At each end of a fuel cell stack, a conductor gathers the current and leads it out to a terminal. 20 a year.

Datum: the middle of the cell, x across and y along.

- It lies between the last cell plate and a 1.5 mm insulator, under the stack's clamping pressure.
- The cell's body is 70 × 150 mm. At each end a lobe, 22 mm wide, reaches y = ±88.
- Sleeved rods, 4 mm across, pass at (±11, ±81) and locate all layers.
- O-rings, 6 mm inside with a 2.2 mm cord, sit at (0, ±81) in the thickness of insulator and conductor together. They need 15 to 25% squeeze.
- The terminal's M4 screw is at (49, 0), on a block 16 mm wide that ends at x = 56.
- Rated current 32 A. Air, warmth and damp are present, and contact resistance must stay low.

The O-rings limit the thickness. With 0.3 mm of copper the room is 1.8 mm, which squeezes the 2.2 mm cord by 18%.

That is enough metal for the current. The tab is 16 × 0.3 = 4.8 mm², and over the 14 mm from cell edge to screw it loses about 0.05 W at 32 A.

Copper sheet is cut on the laser, body and tab in one piece, so there is no joint to heat up. It is then plated all over with 2 to 3 µm of nickel and gilded with 0.5 µm of gold, which together keep the contact faces from oxidising in damp air. Gold this thin has pores, and without the nickel copper would work through it and tarnish on the face. The plating adds less than 0.01 mm to the thickness, so the squeeze stays at 18%.

The outline follows the cell, so pressure and contact cover the whole field. Where the rods pass, 4.2 mm cuts form notches in the lobes' edges and locate the sheet. The port holes are 10.8 mm, just wider than the O-rings' 10.4 mm. The tab's hole is 4.5 mm.

CAD program (CadQuery, mm):

```python
"""Collector."""

import cadquery as cq

M4_CLEAR = 4.5
CELL_W = 70
CELL_L = 176
CELL_BODY = 150
PORT_Y = 81
ROD_X = 11
ROD_HOLE = 4.2
COLLECTOR_T = 0.3
SEAL_HOLE = 10.8
TAB_W = 16
TAB_OUT = 21
TAB_HOLE_X = 49
SIDES = (-1, 1)


def corners(x, y, about=(0, 0)):
    """Four places, x and y to each side of a middle."""
    return [(about[0] + i * x, about[1] + k * y) for i in SIDES for k in SIDES]


ROD_HOLES = corners(ROD_X, PORT_Y)
PORTS = [(0, s * PORT_Y) for s in SIDES]


def cell_outline(port, tab=False):
    """The outline of the live layers. At each end a lobe with a gas port lies between two sleeved rods, which locate it by its notches."""
    layer = cq.Sketch().rect(CELL_W, CELL_BODY).rect(2 * ROD_X, CELL_L)
    if tab:
        layer = layer.push([((CELL_W + TAB_OUT) / 2, 0)]).rect(TAB_OUT, TAB_W).reset()
    layer = layer.clean().reset().vertices().fillet(2).reset()
    layer = layer.push(ROD_HOLES).circle(ROD_HOLE / 2, mode="s").reset()
    layer = layer.push(PORTS).circle(port / 2, mode="s").reset()
    if tab:
        layer = layer.push([(TAB_HOLE_X, 0)]).circle(M4_CLEAR / 2, mode="s").reset()
    return layer


outline = cell_outline(SEAL_HOLE, tab=True)
sheet = cq.Workplane("XY").placeSketch(outline).extrude(COLLECTOR_T)

result = sheet
```
